- Carries a patrol robot's battery under its frame, and comes down with it for service.
- Datum: the middle of the battery's underside; x across, y along, z up.
- Battery: 14.5 kg, 272 (x) × 190 (y) × 196 mm, with M6 threads in its underside at (±110, ±70).
- Frame: two cross walls with outer faces at y = ±102. Their side tabs have outer faces at x = ±148.1 and M6 threads at y = ±88, z = 15.1.
- A guard sensor on each outer side takes two M4 screws at y = ±29, z = 13.1.
- Loads: 142 N of weight, and 145 N along y when a wheel hits a kerb.
- Nothing lower than z = -2.8, to keep 100 mm over the ground at full spring travel.
- Splashed, and 12 mm deep in water at a ford.
- 200 a year.

The frame's cross walls already close both ends, so I need only a floor and two sides: one sheet, laser cut, with four pressed flats and two bends. It is 1.9 mm S235, powder coated against the water.

The battery stands on the four flats, each 40.5 mm from a side. Taken alone, without the battery's stiffness, the floor sees 142 N / 4 × 40.5 mm = 1.4 N m at each. A flat's middle lies 32 mm from the floor's end, so I count only a strip 64 mm wide, less the 6.6 mm hole. At 1.9 mm thick that is 42 MPa.

The sides stand 58 mm high outside the frame's tabs, 301 mm over all. That leaves 297.2 mm inside, 0.5 mm a side more than the 296.2 mm over the tabs. At 300 mm over all there would be no room for the powder coat on both or for the frame's welding. The screws draw the sides in. Their four screw holes are 7.6 mm for M6, since the frame is welded and its threads wander. Four 6.6 mm holes in the floor hold the battery. The sensors' holes are 5.4 mm, for pressed-in M4 nuts, because 1.9 mm is too thin for a good thread.

The sheet stays 0.9 mm inside the height limit. Under a plain floor the battery's screw heads would hang 2.4 mm below it. So a flat 16 mm wide is pressed up by 3 mm round each of the battery's four holes. The slope about it is 6 mm wide, which stretches the sheet by only 12%. The battery stands on these flats, 3 mm above the datum, and the heads end 0.6 mm inside the limit. The frame's designer is asked to raise the battery's place by these 3 mm; 21 mm then remain between it and the frame's middle tube.

The part in build123d (millimetres):

```python
"""Battery tub, drawn where it sits in the robot: the datum lies at (0, -10, 139.9), and the battery stands 3 above it."""

from collections import defaultdict
from functools import cache
from math import atan2, degrees, tan
from build123d import *

SKIN = 1.9
SEAM = 0.1  # each edge stands back this far from a welded seam
CLEAR = {3: 3.4, 4: 4.5, 5: 5.5, 6: 6.6, 8: 9}  # clearance holes
CLINCH = {3: (4.2, 6.3, 1.5), 4: (5.4, 7.9, 2), 5: (6.4, 8.7, 2), 6: (8.7, 11, 4)}  # self-clinching nuts: hole, body, height
SIDES = (1, -1)
BELOW = (Align.CENTER, Align.CENTER, Align.MAX)


def meet(*planes):
    """The point that three planes share."""
    (a, p), (b, q), (c, r) = [(plane.z_dir, plane.z_dir.dot(plane.origin)) for plane in planes]
    return (b.cross(c) * p + c.cross(a) * q + a.cross(b) * r) / a.dot(b.cross(c))


def other(point):
    """The same point on the robot's other side."""
    x, y, z = point
    return Vector(-x, y, z)


def band(a, b):
    """The facet between a left edge and its twin on the right."""
    return [a, b, other(b), other(a)]


def spot(point, way, x_dir=None):
    """A place for a hole or a fastener: z points out of the work."""
    return Plane(Vector(point), x_dir=x_dir, z_dir=Vector(way)).location


def opposite(place):
    return spot(other(place.position), other(place.z_axis.direction))


def both(*places):
    return [*places, *map(opposite, places)]


def sunk(places, depth):
    return [place * Pos(0, 0, -depth) for place in places]


def turned_over(places):
    return [place * Rot(180, 0, 0) for place in places]


def grid(x, y, z=0):
    return [Pos(i * x, j * y, z) for i in SIDES for j in SIDES]


def drill(places, d, depth, point=False):
    """Holes from each place into the work; a blind one ends in the drill's point."""
    with Locations(*places):
        Cylinder(d / 2, depth, align=BELOW, mode=Mode.SUBTRACT)
    if point:
        with Locations(*sunk(places, depth)):
            Cone(0, d / 2, 0.3 * d, align=BELOW, mode=Mode.SUBTRACT)


def outline(points, plane=Plane.XY, radius=0):
    with BuildSketch(plane) as sketch:
        with BuildLine():
            Polyline(*points, close=True)
        make_face()
        if radius:
            fillet(sketch.vertices(), radius)
    return sketch.sketch


def folded(facets, t, inside, radius=None, beside=()):
    """Sheet metal whose outer faces are the facets, given by their corners.

    An edge that two facets share is a bend, unless both are already tied in by earlier bends: then it is a seam.
    An edge shared with one of the facets beside is a welded seam too."""
    radius = radius or t
    every = [[Vector(p) for p in facet] for facet in (*facets, *beside)]
    planes, edges = [], defaultdict(list)
    for k, facet in enumerate(every):
        normal = sum((a.cross(b) for a, b in zip(facet, facet[1:] + facet[:1])), Vector()).normalized()
        if normal.dot(facet[0] - Vector(inside)) < 0:
            facet.reverse()
            normal = -normal
        planes.append(Plane(facet[0], x_dir=(facet[1] - facet[0]).normalized(), z_dir=normal))
        for i, (a, b) in enumerate(zip(facet, facet[1:] + facet[:1])):
            edges[frozenset(tuple(round(v, 2) + 0 for v in p) for p in (a, b))].append((k, i))

    back, bends, tied = defaultdict(float), [], {0}
    for (k, i), (m, j) in sorted(pair for pair in edges.values() if len(pair) == 2 and pair[0][0] < len(facets)):
        way = (every[k][(i + 1) % len(every[k])] - every[k][i]).normalized()
        angle = atan2(planes[k].z_dir.cross(planes[m].z_dir).dot(way), planes[k].z_dir.dot(planes[m].z_dir))  # convex is positive
        if m < len(facets) and m not in tied:
            tied.add(m)
            bends.append((k, i, m, j, way, angle))
            back[k, i] = back[m, j] = (radius + t * (angle > 0)) * tan(abs(angle) / 2)
        else:
            back[k, i] = back[m, j] = t * (angle > 0) * tan(angle / 2) + SEAM

    bent, ends, plates = {e for k, i, m, j, *_ in bends for e in ((k, i), (m, j))}, {}, []
    for k, facet in enumerate(every[:len(facets)]):
        corners, count, normal = [], len(facet), planes[k].z_dir
        for i, p in enumerate(facet):
            before = (i - 1) % count
            u, v = (p - facet[before]).normalized(), (facet[(i + 1) % count] - p).normalized()
            sides = [Plane(p + normal.cross(w) * back[k, e], z_dir=normal.cross(w)) for w, e in ((u, before), (v, i))]
            if u.cross(v).length < 0.05:  # a nearly straight corner steps from one edge to the next
                pair = [side.origin for side in sides]
            else:
                corner = meet(planes[k], *sides)
                relief = 1.2 * t / (u + v).length if {(k, before), (k, i)} <= bent else 0  # keeps two bends a thickness apart
                pair = [corner - u * relief, corner + v * relief]
            ends[k, before, 1], ends[k, i, 0] = pair
            corners += pair if (pair[0] - pair[1]).length > 1e-4 else pair[:1]
        plates.append(outline([tuple(planes[k].to_local_coords(p))[:2] for p in corners], planes[k]))

    with BuildPart() as sheet:
        for plate, plane in zip(plates, planes):
            extrude(plate, t, dir=-plane.z_dir)
        for k, i, m, j, way, angle in bends:
            start, normal = ends[k, i, 0], planes[k].z_dir
            low, high = max(0, (ends[m, j, 1] - start).dot(way)), min((ends[k, i, 1] - start).dot(way), (ends[m, j, 0] - start).dot(way))
            edge = Plane(start, x_dir=way, z_dir=way.cross(normal))
            axis = Axis(start - normal * (radius + t), way) if angle > 0 else Axis(start + normal * radius, -way)
            revolve(outline([(low, 0), (high, 0), (high, -t), (low, -t)], edge), axis, degrees(abs(angle)))
    return sheet.part


def flange(a, b, way, width, taper=0):
    """The facet that stands on the edge a b and reaches that way."""
    a, b = Vector(a), Vector(b)
    along = (b - a).normalized()
    out = (Vector(way) - along * along.dot(Vector(way))).normalized() * width
    return [a, b, b + out - along * taper, a + out + along * taper]


BAY_FRONT, BAY_REAR = -112, 92  # the battery bay's bulkheads
TUB_X = 150.5  # leaves 0.5 a side outside the frame's tabs, for powder coat and welding
TUB_Z = 138
TUB_TOP = 196
TUB_SCREWS = both(*(spot((TUB_X, y, 155), (1, 0, 0)) for y in (BAY_FRONT + 14, BAY_REAR - 14)))  # into the frame's tabs
FLAT_D, FLAT_H, FLAT_SLOPE = 16, 3, 6  # pressed up round the battery's screws, to keep their heads inside the height limit
BATTERY_AT = Pos(0, (BAY_FRONT + BAY_REAR) / 2, TUB_Z + SKIN + FLAT_H)
BATTERY_SCREWS = turned_over(grid(110, 70))
FLANK_SENSOR_EARS = [Pos(side * 29, 0, 0) for side in SIDES]
FLANK_SENSORS = [spot((side * TUB_X, BATTERY_AT.position.Y, TUB_Z + 15), (side, 0, 0), (0, side, 0)) for side in SIDES]  # on the outer sides; each sensor's own y is up
FLANK_SENSOR_SCREWS = [sensor * ear for sensor in FLANK_SENSORS for ear in FLANK_SENSOR_EARS]


@cache
def make_battery_tub():
    a, b = Vector(TUB_X, BAY_FRONT, TUB_Z), Vector(TUB_X, BAY_REAR, TUB_Z)
    with BuildPart() as tub:
        add(folded([band(a, b), *(flange(p, q, (0, 0, 1), TUB_TOP - TUB_Z) for p, q in ((a, b), (other(a), other(b))))], SKIN, (0, 0, 300)))
        drill(TUB_SCREWS, CLEAR[6] + 1, SKIN)
        drill(FLANK_SENSOR_SCREWS, CLINCH[4][0], SKIN)
        screws = [BATTERY_AT * screw for screw in BATTERY_SCREWS]
        flats = turned_over(screws)
        for places, mode in ((flats, Mode.ADD), (sunk(flats, SKIN), Mode.SUBTRACT)):  # the raised flats, then the hollows under them
            with Locations(*places):
                Cone(FLAT_D / 2 + FLAT_SLOPE, FLAT_D / 2, FLAT_H, align=BELOW, mode=mode)
        drill(sunk(screws, -SKIN), CLEAR[6], SKIN)
    return tub.part


result = make_battery_tub()
```
